- Three of these hold a removable wafer chuck down on its seats. Operators work them with one finger.
- Need: 180 a year.
- Datum: the pivot, a 3 mm pin 28 mm long, through a lug 18 mm wide and 9 mm high that reaches 3.5 mm outward. A flat wall stands 3.5 mm inward. A 0.5 mm spring washer sits at each side of the lug.
- The chuck's hub is a cylinder whose surface lies 4 mm outward of the pivot. It has a recess 24 mm wide, from 18 to 30 mm above the pivot, with its floor 6.5 mm inward.
- In the recess a sprung 4.5 mm ball points up. With the latch shut its centre is 20 mm above and 2 mm inward of the pivot, and it pushes with 47 N. It can sink 0.8 mm further, at 60 N. The plunger that holds it is 8 mm across and stands in the recess up to 21.5 mm above the pivot.
- Shut, the latch must stay shut by itself. Open by 30°, it must clear the hub.
- The chuck's rim is 33 mm above the pivot and reaches 84 mm outward of it.
- Clean room, isopropanol.

A small ball presses on this part at every change. At 47 N a 4.5 mm ball makes a contact pressure of about 3,000 MPa, which would dent soft steel. So I mill it from 420 stainless and harden it to 52 HRC.

The toe reaches over the ball. An 18° ramp presses the ball down past a rounded crest; behind it lies a 28° flank. There the ball pushes the toe up and inward, with about 0.4 N·m about the pivot. This holds the tip against the recess floor, so the latch stays shut.

The toe is 2 mm thick and 9 mm wide. At its root 47 N on an 8.4 mm lever bends it with 66 MPa.

The yoke is 28 mm wide with a 19.2 mm fork, which leaves 0.6 mm for each washer. The stem passes 1.3 mm outside the hub. With the latch shut, the toe's crest is only 0.3 mm above the plunger. Open by 30°, the tip clears the hub by 1.6 mm. The finger bar ends 10 mm below the rim and 62 mm in from its edge, which is tight for a fingertip and is to be tested under a rim that reaches as far.

The part in build123d (millimetres):

```python
"""Latch. About its pivot, x outward and z down, so it is drawn upside down.
The ramp of the toe presses the plunger's ball down past a crest; on the flank behind it,
the ball draws the hub onto its seats and holds the toe's tip against the floor of the recess."""

from build123d import *

POROUS_PROUD = 1
HUB_H = 38.5
RECESS_AT = 99.5
PLUNGER_AT = 104
PLUNGER_L = 16
BALL_R = 2.25
STROKE = 1.5
PRESSED = 0.7
RING_T = 9
LUG_W = 18
RING_GAP = 1
PIVOT_AT = 106
PIVOT_D = 3
PIVOT_PLAY = 0.1
FORK_GAP = 0.6
LATCH_W = 28
LATCH_DROP = 23
YOKE_H, YOKE_R, YOKE_TAIL, TAIL_R, FORK_R = 6, 2, 3, 2.8, 1.8
STEM_W, STEM_IN, STEM_OUT, FINGER_OUT, FINGER_T, FINGER_BLEND = 9, 5.3, 10.5, 22, 5, 5
TOE_T, TOE_BLEND, TOE_RAMP, CREST_R = 2, 3, 18, 1.5
FLANK, FLANK_OVER, FLANK_UNDER = 28, 0.8, 1.2  # slope behind the toe's crest, and its length each side of the ball
CHUCK_Z = POROUS_PROUD
RING_Z = CHUCK_Z + HUB_H + RING_GAP
PIVOT_Z = RING_Z + RING_T / 2
BALL_Z = CHUCK_Z + HUB_H - PLUNGER_L - STROKE + PRESSED + BALL_R
FORK_W = LUG_W + 2 * FORK_GAP
UP = (Align.CENTER, Align.CENTER, Align.MIN)


def latch_fork():
    with BuildSketch() as fork:
        RectangleRounded(2 * STEM_IN, FORK_W, FORK_R)
    return fork.sketch


flank = Vector(1, 0).rotate(Axis.Z, -FLANK)
touch = Vector(PLUNGER_AT - PIVOT_AT, BALL_Z - PIVOT_Z) + flank.rotate(Axis.Z, -90) * BALL_R
crest, valley = touch - flank * FLANK_OVER, touch + flank * FLANK_UNDER
ramp = Vector(1, 0).rotate(Axis.Z, TOE_RAMP)
tip = crest + ramp * (RECESS_AT - PIVOT_AT - crest.X) / ramp.X
sole = valley.Y - TOE_T
instep = FINGER_T - LATCH_DROP
with BuildPart() as latch:
    with Locations((-YOKE_TAIL, 0)):
        Box(YOKE_TAIL + STEM_OUT, LATCH_W, YOKE_H, align=(Align.MIN, Align.CENTER, Align.CENTER))
    fillet(latch.edges().filter_by(Axis.Z).group_by(Axis.X)[-1], YOKE_R)
    fillet(latch.edges().filter_by(Axis.Y).group_by(Axis.X)[0], TAIL_R)
    extrude(latch_fork(), YOKE_H, both=True, mode=Mode.SUBTRACT)
    with BuildSketch(Plane.XZ) as stem:
        Polygon((STEM_IN, 0), (STEM_IN, valley.Y), valley, crest, tip, (tip.X, sole), (STEM_IN, sole), (STEM_OUT, -LATCH_DROP),
                (FINGER_OUT, -LATCH_DROP), (FINGER_OUT, instep), (STEM_OUT, instep), (STEM_OUT, 0), align=None)
        for corner, r in ((crest, CREST_R), (valley, TOE_BLEND), ((STEM_IN, valley.Y), TOE_BLEND),
                          ((STEM_OUT, -LATCH_DROP), TOE_BLEND), ((STEM_OUT, instep), FINGER_BLEND)):
            fillet(stem.vertices().sort_by_distance(corner)[0], r)
    extrude(amount=STEM_W / 2, both=True)
    with Locations((FINGER_OUT - FINGER_T / 2, 0, -LATCH_DROP)):
        Box(FINGER_T, LATCH_W, FINGER_T, align=UP)
    Cylinder((PIVOT_D + PIVOT_PLAY) / 2, LATCH_W, rotation=(90, 0, 0), mode=Mode.SUBTRACT)

result = latch.part
```
